- Carries three bristle tufts that sweep dirt from skirting boards towards a robot vacuum's mouth.
- Datum: brush axis, heights from the floor.
- Shaft from above: 5 mm hexagon, z 14 to 18.8, with an M2.5 thread up its end.
- It comes through a 9 mm hole in a hollow of the chassis: radius 15 at z 17, flaring to 28.5 at z 9. The gearmotor's face is at z 19.6.
- Tufts, bought: root 4.4 mm square, 7.5 long; 65 mm overall; glued. Tips must reach 71 mm from the axis and lie on the floor.
- Torque 0.04 N m, up to 0.12 at a jam; 150 rpm.
- Hair, dust, knocks from table legs.
- Quantity: 200,000 a year, two per robot.

ABS takes glue well and is tough enough: a jam's 0.12 N m is only 0.12 / 0.071 = 1.7 N at one tuft's tip.

The tufts start at radius 13 and height 13 and dip 36°. A straight line from there meets the floor 13 + 13 / tan 36° = 31 mm from the axis, so the outer two thirds of each tuft bend and lie flat. Three arms hold the roots in pockets with walls of about 1.2 mm. The pockets are open below, so the tufts are glued in from there and the mould needs no slides.

The 5.15 mm hexagon takes the torque, and a screw from below clamps 1.6 mm of floor against the shaft's end, with its head sunk into the hub.

The hub's top neck is 8.3 mm across and rises through the chassis hole. The body is 24 mm across and keeps 0.8 mm under the hollow's roof. A ring groove underneath evens out the wall thickness.

The model, in FreeCAD:

```python
"""Brush hub."""

import math
import FreeCAD as App
import Part
from FreeCAD import Vector


def polar(r, angle, about=(0, 0)):
    return (about[0] + r * math.cos(math.radians(angle)), about[1] + r * math.sin(math.radians(angle)))


DRAFT = 0.7
TUFT_ROOT = (13, 13)
TUFT_DIP = 36
SEAM = 37  # where round faces close, clear of the planes that cut them
ORIGIN, AXIS = Vector(0, 0, 0), Vector(0, 0, 1)


def narrowing(height, draft=DRAFT):
    """How far a drafted wall moves in over a height."""
    return height * math.tan(math.radians(draft))


def hexagon(flats, z):
    corners = [polar(flats / math.sqrt(3), 60 * k) for k in range(6)]
    return Part.makePolygon([Vector(x, y, z) for x, y in corners + corners[:1]])


def spun(profile):
    """Revolves a profile of (radius, height) about the Z axis."""
    wire = Part.makePolygon([Vector(r, 0, z) for r, z in profile + profile[:1]])
    solid = Part.Face(wire).revolve(ORIGIN, AXIS, 360)
    return solid.rotated(ORIGIN, AXIS, SEAM)


def crosswise(points, y0, y1):
    """Extrudes a side view, drawn in (x, z), from y0 to y1."""
    wire = Part.makePolygon([Vector(x, y0, z) for x, z in points + points[:1]])
    return Part.Face(wire).extrude(Vector(0, y1 - y0, 0))


def lengthwise(points, x0, x1):
    """Extrudes an end view, drawn in (y, z), from x0 to x1."""
    wire = Part.makePolygon([Vector(x0, y, z) for y, z in points + points[:1]])
    return Part.Face(wire).extrude(Vector(x1 - x0, 0, 0))


def three_around(shape):
    return [shape.rotated(ORIGIN, AXIS, 120 * k) for k in range(3)]


HUB_Z, HUB_SEAT, BRUSH_HEX, FERRULE = (10.4, 16.2), 12.4, 5, (4.4, 7.5)


def tuft_point(along, up):
    """(radius, height) of a point that is measured from a tuft's root."""
    return polar(up, 90 - TUFT_DIP, polar(along, -TUFT_DIP, TUFT_ROOT))


def tuft_seats():
    half, at = FERRULE[0] / 2, tuft_point
    side_view = crosswise([at(0, half), at(FERRULE[1] + 1, half), (21.3, 4), (at(0, -half)[0] - 0.1, 4), at(0, -half)], -5, 5)
    wide = half + 0.2
    narrow = wide - narrowing(HUB_Z[1] - 3)
    room = lengthwise([(-wide, 3), (wide, 3), (narrow, HUB_Z[1]), (-narrow, HUB_Z[1])], 0, 30)
    return three_around(side_view.common(room))


(low, high), at = HUB_Z, tuft_point

hub = spun([(1.35, HUB_SEAT), (2.8, HUB_SEAT), (2.85, low), (4.6, low), (4.65, high - 2), (10.2, high - 2), (10.3, low + 0.6), (12, low + 0.6), (11.9, high - 0.5), (11.4, high), (4.2, high), (4.15, high + 2.4), (1.35, high + 2.4)])

# The arms are widest at the height of their outer top edge and narrow both ways from there
arm = crosswise([(10.4, high - 0.4), at(0, 3.5), at(FERRULE[1], 3.5), at(FERRULE[1], -0.6), (at(FERRULE[1], -0.6)[0] - 1, at(FERRULE[1], -0.6)[1]), (10.4, low + 0.6)], -5, 5)
parting = at(FERRULE[1], 3.5)[1]
top = 3.6 - narrowing(high - parting, 1)
bottom = 3.6 - narrowing(parting - 6, 1)
room = lengthwise([(-bottom, 6), (bottom, 6), (3.6, parting), (top, high), (-top, high), (-3.6, parting)], 0, 30)
part = hub.multiFuse(three_around(arm.common(room))).removeSplitter()

for seat in tuft_seats():
    part = part.cut(seat)

z0, z1 = high + 2.4, HUB_SEAT + 1.6
flats = BRUSH_HEX + 0.15
socket = Part.makeLoft([hexagon(flats - 2 * narrowing(z0 - z1), z1), hexagon(flats, z0)], True, True)
part = part.cut(socket)

result = part.removeSplitter()
Part.show(result)
```
